The front of a delivery robot's cargo box is closed by a frame that carries its windows, lamps and sensors, in rain and full sun, 400 a year and with no budget for a large steel mould. Its rim fits inside 1.5 mm sheet, 540 × 437 mm outside with 80 mm upper and 55 mm lower corner radii, with 2 mm left free all round; the face leans back by 8 degrees and stays within 135 mm of the rim, behind the bumper's ends. Measured from the box's middle it takes 444 mm wide panels, 3 mm thick, from 88 mm below to 169 mm above and from 170 to 96 mm below, and at each side two upright lenses, 108 × 18 mm, 66 mm below and 46 mm above; underneath come M5 screws 13 mm ahead of the rim at ±166 and ±198 mm, and 18 mm sensors looking down 62 mm ahead at ±150 mm.

With no large mould allowed, vacuum forming fits: its tool is one-sided and cheap, and routing makes the openings afterwards. ASA keeps its colour and toughness in the sun. The wall is 2.5 mm, and no radius is smaller than that.

The skirt starts 3.5 mm under the box's outer face, which is the sheet plus the free 2 mm, and tapers inward by 2.4 mm at the sides. The free 2 mm let it slip into the sheet, rim first. The taper is slight, 1.3 degrees where the sides are deepest and 0.9 degrees in the lower wall, so the tool has to be a hollow one, from which the ASA shrinks away as it cools; on a raised one it would shrink tight.

A 45-degree bevel, 20 mm wide as seen from the front, surrounds the face; it gives the lenses a place from which they show both ahead and sideways. Slots of 92 × 8 mm behind them pass the light.

Inside a 12 mm border the face drops by 5 mm, so the panels lie protected below the edge. The openings are 428 mm wide, which leaves an 8 mm land on each side for fixing the panels, and a 25 mm bar between them ties the sides together. The holes for screws and sensors are drilled in the lower wall.

The part in FreeCAD (millimetres):

```python
"""Front frame, from the middle of its rim: x across, y up and z ahead."""

import math
import FreeCAD as App
import Part
from FreeCAD import Vector

CLEAR = {3: 3.4, 4: 4.5, 5: 5.5, 6: 6.6}  # clearance holes, ISO 273 medium
BOX_W = 540
BOX_H = 437
SHOULDER_R = 80
SILL_R = 55
SKIN_T = 1.5
RAKE = 8
HOOD_SCREW_X = (-312, 292)
HOOD_SCREW_Y = (166, 198)
FORMED_T, FORMED_R = 2.5, 2.5  # wall and least radius of the vacuum-formed pieces
GLUE_LINE = 2  # polyurethane between ASA and aluminium: 50 K of sun shear its ends by 0.7, which is 35 %
BONDED = SKIN_T + GLUE_LINE  # how far they lie under the outer face
FRONT_FRAME = (279, 97, RAKE)
FRAME_DRAFT = 2.4  # the skirt slips under the skin and tapers
BEVEL, BEZEL_W, RECESS = 20, 12, 5
CREASE = BONDED + FRAME_DRAFT
OPENING_W, OPENINGS_Y = 428, ((-78, 159), (-158, -103))
CLIFF_AT = (150, 62)
CLIFF_D = 18
LENS_Y = (-66, 46)
LED_SLOT = (92, 8)


def rounded(width, low, high, low_r, high_r):
    """An upright rectangle from y = low to high, with one radius below and another above."""
    x = width / 2
    a = low_r * (1 - math.sqrt(0.5))
    b = high_r * (1 - math.sqrt(0.5))
    outline = [
        Part.LineSegment(Vector(-x + low_r, low, 0), Vector(x - low_r, low, 0)),
        Part.Arc(Vector(x - low_r, low, 0), Vector(x - a, low + a, 0), Vector(x, low + low_r, 0)),
        Part.LineSegment(Vector(x, low + low_r, 0), Vector(x, high - high_r, 0)),
        Part.Arc(Vector(x, high - high_r, 0), Vector(x - b, high - b, 0), Vector(x - high_r, high, 0)),
        Part.LineSegment(Vector(x - high_r, high, 0), Vector(-x + high_r, high, 0)),
        Part.Arc(Vector(-x + high_r, high, 0), Vector(-x + b, high - b, 0), Vector(-x, high - high_r, 0)),
        Part.LineSegment(Vector(-x, high - high_r, 0), Vector(-x, low + low_r, 0)),
        Part.Arc(Vector(-x, low + low_r, 0), Vector(-x + a, low + a, 0), Vector(-x + low_r, low, 0)),
    ]
    return Part.Wire([piece.toShape() for piece in outline])


def edges_on(part, outline):
    """The edges of a part that run along an outline."""
    found = []
    for e in part.Edges:
        middle = e.valueAt((e.FirstParameter + e.LastParameter) / 2)
        if outline.distToShape(Part.Vertex(middle))[0] < 1e-3:
            found.append(e)
    return found


def box_section(inset):
    """The box seen from its end, about its middle."""
    return rounded(BOX_W - 2 * inset, inset - BOX_H / 2, BOX_H / 2 - inset, SILL_R - inset, SHOULDER_R - inset)


def face_of(frame):
    """Where an end frame's face lies over its rim."""
    _, depth, rake = frame
    return App.Placement(Vector(0, 0, depth), App.Rotation(Vector(1, 0, 0), -rake))


def frame_body(frame, wall=0.0):
    """An end frame as a solid, or with `wall` the room inside it."""
    face, mitre = face_of(frame), wall * math.tan(math.radians(22.5))
    bezel = CREASE + BEVEL + BEZEL_W
    steps = [(CREASE + wall, -BEVEL - mitre), (CREASE + BEVEL + mitre, -wall), (bezel - mitre, -wall), (bezel + RECESS - mitre, -RECESS - wall)]
    sections = []
    for inset, z in steps:
        place = face * App.Placement(Vector(0, 0, z), App.Rotation())
        sections.append(box_section(inset).transformed(place.toMatrix()))
    convex, hollow = FORMED_R + FORMED_T - wall, FORMED_R + wall
    part = Part.makeLoft([box_section(BONDED + wall), *sections[:2]], True, True)
    part = part.cut(Part.makeLoft(sections[2:], True, True))
    for section, radius in zip(sections[::-1], (hollow, convex, convex, convex)):
        part = part.makeFillet(radius, edges_on(part, section))
    return part


def on_skirt(frame, up, x, z, wall=FORMED_T):
    """A place inside a frame's upper (1) or lower (-1) wall, which leans by its draft, `z` ahead of the rim, and the direction from there into the box."""
    crease = face_of(frame).multVec(Vector(0, up * (BOX_H / 2 - CREASE - wall), -BEVEL - wall * math.tan(math.radians(22.5))))
    rim = Vector(0, up * (BOX_H / 2 - BONDED - wall), 0)
    run = crease - rim
    inward = Vector(0, -up * run.z, up * run.y)
    inward.normalize()
    return rim + run * (z / run.z) + Vector(x, 0, 0), inward


def frame_openings():
    return [rounded(OPENING_W, low, high, *radii) for (low, high), radii in zip(OPENINGS_Y, ((8, 20), (8, 8)))]


def lamp_slots():
    """Light passes here to the amber lenses."""
    length, width = LED_SLOT
    r, h = width / 2, (length - width) / 2
    slots = []
    for side in (1, -1):
        x = side * (BOX_W / 2 - CREASE - BEVEL / 2)
        for y in LENS_Y:
            outline = [
                Part.LineSegment(Vector(x + r, y - h, 0), Vector(x + r, y + h, 0)),
                Part.Arc(Vector(x + r, y + h, 0), Vector(x, y + h + r, 0), Vector(x - r, y + h, 0)),
                Part.LineSegment(Vector(x - r, y + h, 0), Vector(x - r, y - h, 0)),
                Part.Arc(Vector(x - r, y - h, 0), Vector(x, y - h - r, 0), Vector(x + r, y - h, 0)),
            ]
            slots.append(Part.Wire([piece.toShape() for piece in outline]))
    return slots


def frame_screws(frame, screw_x):
    return [Vector(side * y, -BOX_H / 2, abs(screw_x - frame[0])) for side in (1, -1) for y in HOOD_SCREW_Y]


def end_frame(frame, screw_x):
    face = face_of(frame).toMatrix()
    part = frame_body(frame).cut(frame_body(frame, FORMED_T))
    cuts = []
    for opening in frame_openings():
        cuts.append(Part.Face(opening).extrude(Vector(0, 0, -2 * RECESS)).transformed(face))
    for slot in lamp_slots():
        cuts.append(Part.Face(slot).extrude(Vector(0, 0, -BEVEL)).transformed(face))
    for spot in frame_screws(frame, screw_x):
        cuts.append(Part.makeCylinder(CLEAR[5] / 2, 10, spot, Vector(0, 1, 0)))
    for tool in cuts:
        part = part.cut(tool)
    return part


CLIFF_HOLES = [on_skirt(FRONT_FRAME, -1, side * CLIFF_AT[0], CLIFF_AT[1]) for side in (1, -1)]

frame = end_frame(FRONT_FRAME, HOOD_SCREW_X[1])
for spot, inward in CLIFF_HOLES:
    frame = frame.cut(Part.makeCylinder(CLIFF_D / 2 + 0.25, 10, spot - inward * 5, inward))

result = frame
Part.show(result)
```
